Needed: the shaft that turns the upper link of a lift arm at its elbow. It takes up to 85 N m from a chain sprocket and passes it to the link's aluminium hub.

Along the axis, from the lower link's middle plane, these sit on it, all with a 20 mm bore:
- hub, -45 to -23
- spacer, -23 to -19
- bearing, -19 to -10
- sprocket, -10 to 16
- bearing, 16 to 25
- encoder ring, 27.5 to 30.5

The stack must be held at both ends. Keys and rings are to be DIN stock sizes. The arm's two cables, each 3 mm thick, run through the joint's centre, and their plugs are 8.5 and 6 mm across. Covers leave room from -55 to 43. We make 60 a year.

The plugs ask for a hole through the middle, so I bore 10 mm through a 20 mm shaft, 79.5 mm long. The 8.5 mm plug must go through first; the 6 mm one then passes beside the first cable, which takes 6 + 3 = 9 mm. Everything slides on from the ends. Two DIN 471 rings hold the stack, in grooves just outside the hub and the right bearing; the encoder ring is glued on beyond them.

One key in the hub would not do. 85 N m at 10 mm radius is 8.5 kN, and on 12 mm of straight key, 2.5 mm high, it presses 283 MPa into the aluminium, above its yield. Two opposite keys halve that. So hub and sprocket each get two keyseats, 6 wide and 3.5 deep.

These leave only 1.5 mm of wall over the bore. The shear there is about 85,000/(2 × 160 × 1.5) = 177 MPa. Plain C45 would have little to spare, so I take hardened and tempered 42CrMo4. It is turned in one chucking against the tailstock, so both bearing seats run true, and the keyseats are milled.

CAD program (FreeCAD, mm):

```python
"""Elbow shaft."""

import FreeCAD as App
import Part
from FreeCAD import Vector

LEAD_IN = 0.5  # on bores, seats and shaft ends
LINK_CHAIN_X = 3
ELBOW_PAD = 27
SIDES = (-1, 1)

CLIP_GROOVE = {12: 11.5, 20: 19}
CLIP_T = {12: 1, 20: 1.2}
KEYS = {14: (5, 3), 20: (6, 3.5)}  # DIN 6885: width, and depth in the shaft


def key_shape(shaft, length, x, z):
    """Round-ended key outline in the plane at x, centred on z."""
    r = KEYS[shaft][0] / 2
    z0, z1 = z - length / 2 + r, z + length / 2 - r
    a, b = Vector(x, r, z0), Vector(x, r, z1)
    c, d = Vector(x, -r, z1), Vector(x, -r, z0)
    return Part.Face(Part.Wire([
        Part.LineSegment(a, b).toShape(),
        Part.Arc(b, Vector(x, 0, z1 + r), c).toShape(),
        Part.LineSegment(c, d).toShape(),
        Part.Arc(d, Vector(x, 0, z0 - r), a).toShape(),
    ]))


def keyseat(shaft, length, z, sides=SIDES):
    cutters = []
    for s in sides:
        x0, x1 = sorted((s * (shaft / 2 - KEYS[shaft][1]), s * shaft))
        cutters.append(key_shape(shaft, length, x0, z).extrude(Vector(x1 - x0, 0, 0)))
    return cutters


def clip_groove(shaft, z0, z1):
    ring = Part.makeCylinder(shaft / 2 + 1, z1 - z0, Vector(0, 0, z0))
    return ring.cut(Part.makeCylinder(CLIP_GROOVE[shaft] / 2, z1 - z0, Vector(0, 0, z0)))


GROOVE_20 = CLIP_T[20] + 0.1
LINK_KEY = (22, LINK_CHAIN_X)
ELBOW_KEY = (18, -34)
BEARING_FACE = 16
HUB_FACE = -45
ELBOW_GROOVES = ((HUB_FACE - GROOVE_20, HUB_FACE), (BEARING_FACE + 9, BEARING_FACE + 9 + GROOVE_20))
ELBOW_ENDS = (HUB_FACE - 3.5, ELBOW_PAD + 4)

left, right = ELBOW_ENDS
part = Part.makeCylinder(20 / 2, right - left, Vector(0, 0, left))
part = part.cut(Part.makeCylinder(10 / 2, right - left, Vector(0, 0, left)))
ends = [e for e in part.Edges if min(abs(e.CenterOfMass.z - z) for z in ELBOW_ENDS) < 1e-4]
part = part.makeChamfer(LEAD_IN, ends)

for z0, z1 in ELBOW_GROOVES:
    part = part.cut(clip_groove(20, z0, z1))
for cutter in keyseat(20, *ELBOW_KEY) + keyseat(20, *LINK_KEY):
    part = part.cut(cutter)

result = part
Part.show(result)
```
